Design the upright plate that joins a lifting head's swivel fork to the spindle on which its cup frame rotates.

Datum: the spindle's axis, seen from behind (mm).
- Spindle socket: a steel tube, 54 in diameter and 50 long, flush with this plate's front face
- Two horizontal fork plates, 96 wide and 16 thick, meet the rear face. Their centres are at 79.9 above and 39.9 below the axis. A third plate, 80 wide and 10 thick, meets it 51 above the axis.
- A lock plunger with an M24 × 2 body sits at radius 95, 45° below the horizontal on the left. Its pin stands out 12 in front of this plate and takes 12.4 kN sideways.
- A notched disc, 220 in diameter and 10 thick, turns 3 in front of this plate.
- A 600 kg pane hangs about 230 ahead of it.
- Rain and site dirt
- 60 a year

Everything on this plate is joined by welds or one thread, so a flat laser-cut blank of S355 is enough.

- **Diameter 220 mm.** The upper fork plate's outer corners lie √(48² + 87.9²) = 100 mm from the axis. A radius of 110 mm leaves about 10 mm for the weld round them.
- **Thickness 16 mm.** The plunger's M24 × 2 thread gets eight full pitches. Its side load of 12.4 kN presses on 24 × 16 mm, or 32 MPa on average. But the notched disc loads the pin from 3 to 12 mm in front of the plate, so 15.5 mm from the middle of its thickness. That tilts the plunger, and the pressure peaks at the front face with 32.3 × (1 + 6 × 15.5 / 16) = 220 MPa, still below the 355 MPa at which S355 yields.
- **A bulge at lower left.** On a plain disc only 3 mm of metal would remain outside the plunger's thread. The outline swells to a 24 mm radius about the plunger, which leaves 12 mm.
- **Centre hole 54.2 mm.** The 54 mm socket slips in and is welded.

The thread is tapped after welding, so heat doesn't distort it. Zinc plating comes last.

The part in FreeCAD (millimetres):

```python
"""Back disc."""

import math
import FreeCAD as App
import Part
from FreeCAD import Vector

WELD_GAP = 0.2
ROTATION_PLUNGER = (24, 2, 16, 12, 13)
FORK_T = 16
DISC_D = 220
BACK_T = FORK_T
INDEX_R = 95
INDEX_ANGLE = 225
SOCKET_D = 54


def polar(radius, angle):
    return Vector(radius * math.cos(math.radians(angle)), radius * math.sin(math.radians(angle)), 0)


plunger = polar(INDEX_R, INDEX_ANGLE)
lug_r = ROTATION_PLUNGER[0]

# metal round the plunger's thread, its sides tangent to the circle of INDEX_R
spread = math.degrees(math.acos((INDEX_R - lug_r) / INDEX_R))
root_start = polar(INDEX_R, INDEX_ANGLE - spread)
root_end = polar(INDEX_R, INDEX_ANGLE + spread)
tip_start = plunger + polar(lug_r, INDEX_ANGLE - spread)
tip_end = plunger + polar(lug_r, INDEX_ANGLE + spread)
tip = polar(INDEX_R + lug_r, INDEX_ANGLE)
outline = Part.Wire([
    Part.LineSegment(root_start, tip_start).toShape(),
    Part.Arc(tip_start, tip, tip_end).toShape(),
    Part.LineSegment(tip_end, root_end).toShape(),
    Part.LineSegment(root_end, root_start).toShape(),
])
lug = Part.Face(outline).extrude(Vector(0, 0, BACK_T))

disc = Part.makeCylinder(DISC_D / 2, BACK_T).fuse(lug).removeSplitter()
disc = disc.cut(Part.makeCylinder((SOCKET_D + WELD_GAP) / 2, BACK_T))
disc = disc.cut(Part.makeCylinder(ROTATION_PLUNGER[0] / 2, BACK_T, plunger))

result = disc.removeSplitter()
Part.show(result)
```
